Close the long left side of a robot's body between its nose and tail covers. Origin: centreline, ground and the joint with the nose cover; rearward positive, mm.

The two joints are 475 apart. The panel continues its neighbours' outline: a side face 275 out, a bottom edge at height 228 that turns in by 8, and a top bevel 30 in and 34 up to the edge of the deck. The deck is at height 440 by the front joint, curves over a crest of 442 and slopes to 388 at the rear one.

Behind each joint a tongue of the neighbouring cover, 272 out, offers an M4 thread: at (28, height 311) and (442, height 318). A snap-in sonar needs a 22 hole at (124, height 366).

The deck does not rest on it, but someone may lean on the middle with 100 N. Sun, rain and cleaning agents. One per robot, 40 robots a year.

The panel has no bosses and no ledge, and seen from the side nothing hides behind anything else. That lets it be vacuum formed from ABS over one raised tool and lifted straight off, which costs less than printing a piece 472.5 mm long. It is trimmed, drilled and painted against the sun.

The wall is 3 mm. Two screws hold it, 414 mm apart, so a 100 N push in the middle bends it with about 10 N m. A flat strip 150 mm high would reach some 46 MPa, more than ABS should bear. The bevel makes it an angle section 30 mm deep, and the stress falls to about 9 MPa.

The front end stops 0.5 mm short of its joint, as play for paint and trimming. The front screw hole is 4.5 mm, and its screw holds the panel fast.

The rear end has room to grow in the sun. From 20 to 50 °C, ABS gains about 0.08 mm per metre and degree on the steel floor that carries the covers. That is 1.0 mm between the screws. The neighbouring covers are nylon, which gains about 0.09. They are held to the floor 70 mm ahead of the front screw and 142 mm behind the rear one, so they bring the two screws another 0.6 mm closer. Two round holes would give 0.5 mm of these 1.6 mm, and the panel would bow or strain its screws.

So the rear hole is a slot 4.5 x 8 mm, lengthwise, which gives 2 mm each way. A 12 mm washer under the screw's head covers it. This screw is turned only until the washer lies snug, so that the panel can slide, and its nylon patch keeps it there. The rear joint closes by about 1.6 mm too, so the panel stops 2 mm short of it.

The model, in build123d:

```python
"""Side panel left. y = 0 lies 140 behind the joint with the nose cover; x and z start at the centreline and the ground."""

import math
from functools import cache
from build123d import *

BODY_HALF = 275
BODY_Z = 228
BEVEL_W, BEVEL_H, SILL, BODY_WALL, LEDGE_W = 30, 34, 8, 3, 22
NOSE_SEAM, TAIL_SEAM, SEAM = -140, 335, 0.5
RIDGE_Y, RIDGE_Z, RIDGE_R, NOSE_SLOPE, TAIL_SLOPE, DECK_T = -135, 450, 400, 17, 7.5, 2
PANEL_SCREWS = [(-112, 311), (302, 318)]
PANEL_SLOT_L, PANEL_REAR_GAP = 8, 2  # room to grow in the sun; the slot's screw is set snug on a 12 washer
SIDE_SENSOR = (-16, 366)
SENSOR_D = 22
DOWN = (Align.CENTER, Align.CENTER, Align.MAX)
CLEAR = {3: 3.4, 4: 4.5, 5: 5.5, 6: 6.6}  # ISO 273 medium


def sin(degrees):
    return math.sin(math.radians(degrees))


def cos(degrees):
    return math.cos(math.radians(degrees))


def tan(degrees):
    return math.tan(math.radians(degrees))


def facing(at, way):
    """A place whose z axis points along way."""
    return Location(Plane(at, x_dir=(0, 1, 0) if abs(way[0]) > 0.9 else (1, 0, 0), z_dir=way))


def bore(d, depth):
    Cylinder(d / 2, depth, align=DOWN, mode=Mode.SUBTRACT)


RIDGE_TURN = NOSE_SLOPE + TAIL_SLOPE
RIDGE_START = RIDGE_Y - RIDGE_R * tan(RIDGE_TURN / 2) * cos(NOSE_SLOPE)
RIDGE_END = RIDGE_Y + RIDGE_R * tan(RIDGE_TURN / 2) * cos(TAIL_SLOPE)
CREST_Y = RIDGE_START + RIDGE_R * sin(NOSE_SLOPE)


def deck_z(y):
    """Height of the deck: two slopes and the round ridge between them."""
    if y <= RIDGE_START:
        return RIDGE_Z + (y - RIDGE_Y) * tan(NOSE_SLOPE)
    if y >= RIDGE_END:
        return RIDGE_Z - (y - RIDGE_Y) * tan(TAIL_SLOPE)
    return deck_z(RIDGE_START) + math.sqrt(RIDGE_R**2 - (y - CREST_Y) ** 2) - RIDGE_R * cos(NOSE_SLOPE)


def wall_corners(x, y, inward, ledge=True):
    """The wall where the body's outline passes (x, y): sill, side, shoulder bevel and the ledge under the deck."""
    def at(depth, z):
        return (x + inward[0] * depth, y + inward[1] * depth, z)

    def under_deck(depth, drop):
        return at(depth, deck_z(y + inward[1] * depth) - drop)

    shoulder, seat = deck_z(y + inward[1] * BEVEL_W) - BEVEL_H, DECK_T + 0.6
    outside = [at(SILL, BODY_Z), at(0, BODY_Z + SILL), at(0, shoulder), under_deck(BEVEL_W, 0)]
    top = [under_deck(BEVEL_W, seat), under_deck(BEVEL_W + LEDGE_W, seat), under_deck(BEVEL_W + LEDGE_W, seat + 3.5), under_deck(BEVEL_W - 1, seat + 3.5)]
    inside = [at(BODY_WALL, shoulder - 1.1), at(BODY_WALL, BODY_Z + SILL + 1.2), at(SILL + 4.2, BODY_Z)]
    return outside + (top if ledge else [under_deck(BEVEL_W, 1.5 * BODY_WALL)]) + inside


def wall_section(x, y, inward, ledge=True):
    return Face(Wire.make_polygon(wall_corners(x, y, inward, ledge)))


@cache
def make_side_panel_left():
    start, end = NOSE_SEAM + SEAM, TAIL_SEAM - PANEL_REAR_GAP
    with BuildPart() as panel:
        loft([wall_section(BODY_HALF, start + (end - start) * k / 24, (-1, 0), ledge=False) for k in range(25)])
        with Locations(facing((BODY_HALF + 1, *PANEL_SCREWS[0]), (1, 0, 0))):
            bore(CLEAR[4], 5)
        with BuildSketch(Plane(facing((BODY_HALF + 1, *PANEL_SCREWS[1]), (1, 0, 0)))):  # lengthwise slot
            SlotOverall(PANEL_SLOT_L, CLEAR[4])
        extrude(amount=-5, mode=Mode.SUBTRACT)
        with Locations(facing((BODY_HALF + 1, *SIDE_SENSOR), (1, 0, 0))):
            bore(SENSOR_D, 5)
    return panel.part


result = make_side_panel_left()
```
